A busbar adapter module carries a motor starter on a short top-hat rail, set to height on two edge strips. Sizes in mm, from the module's centre line and the strips' front face.

- Strips: outer edges at ±18.3, 4.5 thick, ends open; backs free outboard of ±16, 3 deep.
- Screws: 3 x 6, heads 5.3 x 2, one a side at ±15.3; strip holes every 15. Height steps: 10 or less.
- Device: TH35, 35 over lips 1 thick, 7.5 clear behind their faces; hooks reach 3.5 in.
- Coupling clip, each side, 3.5 below the lips' middle: neck 3.3, head 6.5 high, 1.1 to 2.4 inside ±22.5, from 1 before the datum face to 5 behind.
- Room: 45 wide, 50 high, 11 forward.
- Unscrewed: no lift-off, tilt under 0.5°.
- Load: 150 N outward on either lip, over 30; no creep in vibration.
- Insulating, V-0.
- 100,000 a year.

Lips across and guides along, all insulating, suit one moulding in glass-filled V-0 polyamide. Slides from both ends form the lip backs and guide grooves.

Each runner wraps its strip with 0.15 mm side play and 0.2 mm lift play. Arms above the upper lip stretch the guiding length to 41 mm, which holds tilt to 0.3/41 rad, or 0.42°. Two rows of screw holes 7.5 mm apart halve the strips' 15 mm step. Counterbores 2 mm deep sink the heads flush over 1.5 mm floors.

The lips stay about 1 mm thick for the hooks' 3.5 mm, then thicken to 1.8 at the wall. With the tug 2 mm in from the edge, the thin section sees 150 x 1.5 / (30 x 1.04²/6) = 42 MPa, against 66 allowed. Teeth along both edges resist creep.

A T-slot in each beam takes the clip, and a sill across it keeps the strip guided. Blind windows thin the 4 mm beams to under 2 mm, against sink marks.

The model, in CadQuery:

```python
"""Rail.

The origin is the middle of the web's front, on the module's centre line and 3.5 before the strips' front face:
x along the rail, y toward the module, z up toward the arms.
"""

from math import radians, tan
import cadquery as cq

WIDTH = 45
HALF = WIDTH / 2
DRAFT = 1
SLOPE = tan(radians(DRAFT))
SLIDE_SLOPE = tan(radians(0.6))  # lengthwise draft of the runners
SPAN, LIP, LIP_LAND, LIP_ROOT = 35, 1, 2, 1.8
HOOK_REACH = 3.5  # a device's hooks reach this far behind the lips, which thicken only beyond it
EDGE, LIP_LEAN = SPAN / 2, LIP_LAND * SLOPE
FACE_Y, WALL_IN, WALL_OUT = -6, 10.5, 12.3
BEND_R, GULLET_R, ROOT_R, CORNER_R, TIP_R = 1.2, 1, 0.5, 1, 0.35
END_Y = -1  # the flange ends lean in from here
PITCH, TOOTH_TIP, UPPER_TOOTH, LOWER_TOOTH = 1, 0.2, 0.5, 0.25
MIDDLE_NOTCHES, END_NOTCHES, END_NOTCHES_X, LOWER_NOTCHES = 23, 2, 20, 42
UPPER_FLANK, LOWER_FLANK = 60, 45
GAP_X, GAP_W = 15.3, 6.6
RIB_X, RIB_SECTIONS = 17, [(12, 1.3, 0.23), (16.3, 0.4, 0.08)]  # z, width, height; sharp crests that bed in; low
ARM_X, ARM_Y = 10.6, 1.5
STEP_Z, STEP = 18.4, 0.1
BACK_Y = 10.3
NOSE_START, NOSE_CROWN, NOSE_END = 25.9, (6.5, 27.4), 26.5
TOP = NOSE_CROWN[1] + 0.1  # just clear of the noses
WINDOW_Y, WINDOW_W, WINDOW_H, WINDOW_Z = 6, 5.6, 6, (-12.1, 5.2, 13.8, 21.2)
WINDOW_DEPTH = 2.2  # blind, so that a wall carries the guide lip
STRIP_SPAN, STRIP = 36.6, 4.5  # the module's edge strips: over their edges, and thick
SIDE_PLAY, LIFT_PLAY = 0.15, 0.2
SEAT_Y, GUIDE_X, GUIDE_POINT = 3.5, 16.2, 2.8  # the guide lips hook behind the strips
BEAM_X, GUIDE_Y = STRIP_SPAN / 2 + SIDE_PLAY, SEAT_Y + STRIP + LIFT_PLAY
LAND, RELIEF, GROOVE_R = 1.2, 0.2, 0.3
WAIST_Z = 1  # the draft opens both ways from here
LEAD_X, LEAD_Y, LEAD_LENGTH = 0.8, 1, 2  # each mouth flares on seat, wall and lip
SLOT_Z, SLOT_H, SLOT_Y, MOUTH_H = -3.5, 7.2, 2.2, 3.8
CHEEK, CHEEK_Y = 0.9, 8.5
SLOT_X, SILL_Y = 19.9, 7  # the beam's wall runs on across the slot as a sill, and guides the strip
PORT_X, PORT_R = 18, 0.8
SHUT_OFF = 3  # draft where steel meets steel
HOLE_X, HOLE_Z, HOLE_STEP = 15.3, 4.8, 7.5
HOLE_D, BORE_D, BORE_DEPTH, BORE_R = 3.3, 6.3, 2, 0.15
RECESS_D, RECESS_DEPTH, RECESS_TAPER = 18, 0.5, 35
POCKET_IN, POCKET_OUT, POCKET_DEPTH, POCKET_R = 12.2, 21.1, 2, 2.2
UPPER_POCKET_X, UPPER_POCKET_Z, UPPER_LEG_Z = 19.2, 1.1, 8.6
LOWER_POCKET_X, LOWER_POCKET_Z, LOWER_LEG_Z = 17.2, -6.6, -9
WEB = 2.2  # cored from the back between the runners
GATE_Z, PAD_D, PAD, PAD_TAPER, DIMPLE_D = 7, 5, 0.9, 30, 3  # the sprue is drilled off a pad below the seats


def front(y):
    """The plane at depth y: sketches read (x, z), and a positive extrusion runs toward the device."""
    return cq.Workplane("XZ", origin=(0, y, 0))


def back(y):
    """The same plane from behind: sketches read (-x, z), and a positive extrusion runs toward the module."""
    return cq.Workplane(cq.Plane(origin=(0, y, 0), xDir=(-1, 0, 0), normal=(0, 1, 0)))


def outline(points, *rounds):
    """A polygon with the given (corner, radius) rounds."""
    sketch = cq.Sketch().polygon([*points, points[0]])
    for corner, radius in rounds:
        nearest = cq.selectors.NearestToPointSelector((*corner, 0))
        sketch = sketch.vertices(nearest).fillet(radius).reset()
    return sketch


def rounded_rect(width, height, radius):
    """A centred rectangle with round corners."""
    return cq.Sketch().rect(width, height).vertices().fillet(radius).reset()


def arm_taper(z):
    """How far a runner's front and inner edge fall back at height z, outside the trough."""
    return (abs(z) - WALL_OUT) * SLIDE_SLOPE


def channel():
    """The room in which the module's right-hand strip slides."""
    sections = []
    for z in (-EDGE, WAIST_Z, TOP):
        ease = RELIEF + abs(z - WAIST_Z) * SLIDE_SLOPE
        corner = (BEAM_X + ease, GUIDE_Y)
        section = outline(
            [(0, SEAT_Y), (BEAM_X, SEAT_Y), (BEAM_X, SEAT_Y + LAND), (BEAM_X + ease, SEAT_Y + LAND + ease),
             corner, (BEAM_X - LAND, GUIDE_Y), (BEAM_X - LAND - ease, GUIDE_Y + ease),
             (GUIDE_X + ease, GUIDE_Y + ease), (GUIDE_X + ease, BACK_Y), (0, BACK_Y)],
            (corner, GROOVE_R),
        )
        sections.append(section.moved(cq.Location((0, 0, z))))
    part = cq.Workplane("XY").placeSketch(*sections).loft(ruled=True)
    for end, throat in ((-EDGE, LEAD_LENGTH - EDGE), (TOP, TOP - LEAD_LENGTH)):
        # flared mouth
        sections = [
            rounded_rect(2 * (BEAM_X + wider), GUIDE_Y - SEAT_Y + 2 * deeper, GROOVE_R).moved(cq.Location((0, 0, z)))
            for z, wider, deeper in ((throat, 0, 0), (end, LEAD_X, LEAD_Y))
        ]
        mouth = (
            cq.Workplane("XY", origin=(0, (SEAT_Y + GUIDE_Y) / 2, 0))
            .placeSketch(*sections)
            .loft(ruled=True)
        )
        # pointed end of the guide lip
        point = (
            cq.Workplane("XZ", origin=(GUIDE_X, BACK_Y, end))
            .polygon(4, 2 * GUIDE_POINT)
            .extrude(BACK_Y - GUIDE_Y)
        )
        part = part.union(mouth).union(point)
    return part


def runner():
    """The right-hand runner."""
    # side outline: stepped front and round nose
    side = [(BACK_Y, NOSE_END), (BACK_Y, -EDGE),
            *[(ARM_Y + arm_taper(z), z) for z in (-EDGE, -WALL_OUT, WALL_OUT, STEP_Z)],
            *[(ARM_Y + arm_taper(z) + STEP, z) for z in (STEP_Z, NOSE_START)]]
    part = cq.Workplane("YZ").polyline(side).threePointArc(NOSE_CROWN, side[0]).close().extrude(HALF)
    # front outline: tapered inner edge and round foot
    inner = [(ARM_X + arm_taper(z), z) for z in (TOP, WALL_OUT, -WALL_OUT, -EDGE)]
    face = (
        front(BACK_Y)
        .polyline([(HALF, -EDGE), (HALF, TOP), *inner])
        .close()
        .extrude(BACK_Y)
        .edges(">X and <Z")
        .fillet(CORNER_R)
    )
    return part.intersect(face).cut(channel())


def top_hat():
    """The web and its two toothed flanges."""
    bend = (FACE_Y, WALL_IN - (FACE_Y + ROOT_R) * SLOPE)
    root = (0, WALL_IN - ROOT_R * SLOPE)
    gullet, neck = (FACE_Y + LIP_ROOT, WALL_OUT), (FACE_Y + LIP + HOOK_REACH * SLIDE_SLOPE, EDGE - HOOK_REACH)
    tip_back, tip_front = (FACE_Y + LIP, EDGE), (FACE_Y + LIP_LEAN, EDGE)
    section = outline(
        [(0, 0), (SEAT_Y, 0), (SEAT_Y, WALL_OUT), gullet, neck,
         tip_back, tip_front, (FACE_Y, EDGE - LIP_LAND), bend, root],
        (bend, BEND_R), (root, ROOT_R), (gullet, GULLET_R), (neck, GULLET_R), (tip_back, TIP_R), (tip_front, TIP_R),
    )
    part = (
        cq.Workplane("YZ", origin=(-HALF, 0, 0))
        .placeSketch(section)
        .extrude(WIDTH)
        .mirror("XY", union=True)
    )
    # drafted ends and round lip corners
    end = [(HALF - (END_Y - FACE_Y) * SLOPE, FACE_Y), (HALF, END_Y), (HALF, SEAT_Y)]
    ends = (
        cq.Workplane("XY", origin=(0, 0, -EDGE))
        .polyline([*end, *[(-x, y) for x, y in reversed(end)]])
        .close()
        .extrude(SPAN)
    )
    corners = front(SEAT_Y).placeSketch(rounded_rect(WIDTH, SPAN, CORNER_R)).extrude(SEAT_Y - FACE_Y)
    part = part.intersect(ends).intersect(corners)
    # teeth
    upper = [
        (x + (i - (count - 1) / 2) * PITCH, EDGE - UPPER_TOOTH / 2)
        for x, count in ((-END_NOTCHES_X, END_NOTCHES), (0, MIDDLE_NOTCHES), (END_NOTCHES_X, END_NOTCHES))
        for i in range(count)
    ]
    gaps = [(x, EDGE - UPPER_TOOTH / 2) for x in (-GAP_X, GAP_X)]
    lower = [((i - (LOWER_NOTCHES - 1) / 2) * PITCH, LOWER_TOOTH / 2 - EDGE) for i in range(LOWER_NOTCHES)]
    notches = (
        cq.Sketch()
        .push(upper)
        .trapezoid(PITCH - TOOTH_TIP, UPPER_TOOTH, UPPER_FLANK, angle=180)
        .push(gaps)
        .trapezoid(GAP_W, UPPER_TOOTH, UPPER_FLANK, angle=180)
        .push(lower)
        .trapezoid(PITCH - TOOTH_TIP, LOWER_TOOTH, LOWER_FLANK)
        .reset()
    )
    part = part.cut(front(END_Y).placeSketch(notches).extrude(-FACE_Y))
    # tapered ribs
    y = FACE_Y + LIP_LEAN
    for x in (-RIB_X, RIB_X):
        sections = [
            cq.Wire.makePolygon(
                [cq.Vector(x - width / 2, y, z), cq.Vector(x, y - height, z), cq.Vector(x + width / 2, y, z)],
                close=True,
            )
            for z, width, height in RIB_SECTIONS
        ]
        part = part.union(cq.Workplane(obj=cq.Solid.makeLoft(sections, True)))
    return part


def front_cores():
    """The two L-shaped pockets and two counterbores on the left of the web."""
    upper, lower = (UPPER_POCKET_X, UPPER_LEG_Z), (LOWER_POCKET_X, LOWER_LEG_Z)
    upper_pocket = outline(
        [(POCKET_OUT, WALL_IN), (POCKET_IN, WALL_IN), (POCKET_IN, UPPER_LEG_Z), upper,
         (UPPER_POCKET_X, UPPER_POCKET_Z), (POCKET_OUT, UPPER_POCKET_Z)],
        (upper, POCKET_R),
    )
    lower_pocket = outline(
        [(POCKET_IN, -WALL_IN), (POCKET_OUT, -WALL_IN), (POCKET_OUT, LOWER_LEG_Z), lower,
         (LOWER_POCKET_X, LOWER_POCKET_Z), (POCKET_IN, LOWER_POCKET_Z)],
        (lower, POCKET_R),
    )
    upper_core, lower_core = [
        back(-ROOT_R)
        .placeSketch(pocket)
        .extrude(ROOT_R + POCKET_DEPTH, taper=DRAFT)
        .faces(">Y")
        .edges(side)
        .fillet(ROOT_R)
        for pocket, side in ((upper_pocket, ">Z"), (lower_pocket, "<Z"))
    ]
    bores = (
        back(0)
        .pushPoints([(HOLE_X, HOLE_Z), (HOLE_X, HOLE_Z - HOLE_STEP)])
        .circle(BORE_D / 2)
        .extrude(BORE_DEPTH, taper=DRAFT)
        .faces(">Y")
        .edges()
        .fillet(BORE_R)
    )
    return upper_core.union(lower_core).union(bores)


def t_slot():
    """The right-hand T-slot: the port behind its sill, its room, its mouth, and the relief behind its cheeks."""
    inside, outside = HALF - CHEEK, HALF + CHEEK
    part = (
        cq.Workplane("XZ", origin=((PORT_X + inside) / 2, BACK_Y, SLOT_Z))
        .placeSketch(rounded_rect(inside - PORT_X, SLOT_H, PORT_R))
        .extrude(BACK_Y - SILL_Y, taper=SHUT_OFF)
        .faces("<Y")
        .edges()
        .fillet(ROOT_R)
    )
    for x, height, floor in ((inside, SLOT_H, SLOT_Y), (outside, MOUTH_H, SLOT_Y), (outside, SLOT_H, CHEEK_Y)):
        part = part.union(
            cq.Workplane("XZ", origin=((SLOT_X + x) / 2, BACK_Y, SLOT_Z))
            .rect(x - SLOT_X, height)
            .extrude(BACK_Y - floor, taper=DRAFT)
        )
    return part


def windows():
    """The four blind windows of the right-hand beam."""
    return (
        cq.Workplane("ZY", origin=(HALF, 0, 0))
        .pushPoints([(z, WINDOW_Y) for z in WINDOW_Z])
        .rect(WINDOW_H, WINDOW_W)
        .extrude(WINDOW_DEPTH, taper=DRAFT)
    )


rail = runner().mirror("YZ", union=True).union(top_hat())
# flange roots on the arms, then pockets, counterbores, T-slots and windows
rail = rail.edges("|X").filter(lambda e: abs(e.Center().y - ARM_Y) < 0.01).fillet(ROOT_R)
for hollow in (front_cores(), t_slot(), windows()):
    rail = rail.cut(hollow).cut(hollow.mirror("YZ"))
# screw holes
rail = rail.cut(
    back(0)
    .center(0, HOLE_Z - HOLE_STEP / 2)
    .rarray(2 * HOLE_X, HOLE_STEP, 2, 2)
    .circle(HOLE_D / 2)
    .extrude(SEAT_Y)
)
# round recess
rail = rail.cut(back(0).circle(RECESS_D / 2).extrude(RECESS_DEPTH, taper=RECESS_TAPER))
# coring of the web's back
rail = rail.cut(
    front(SEAT_Y)
    .placeSketch(rounded_rect(2 * ARM_X, 2 * WALL_IN, CORNER_R))
    .extrude(SEAT_Y - WEB, taper=DRAFT)
    .faces("<Y")
    .edges()
    .fillet(ROOT_R)
)
# gate pad and its dimple
rail = rail.union(back(WEB).center(0, GATE_Z).circle(PAD_D / 2).extrude(PAD, taper=PAD_TAPER))
dimple = cq.Solid.makeCone(DIMPLE_D / 2, 0, PAD, cq.Vector(0, WEB + PAD, GATE_Z), cq.Vector(0, -1, 0))
rail = rail.cut(cq.Workplane(obj=dimple))

result = rail
```
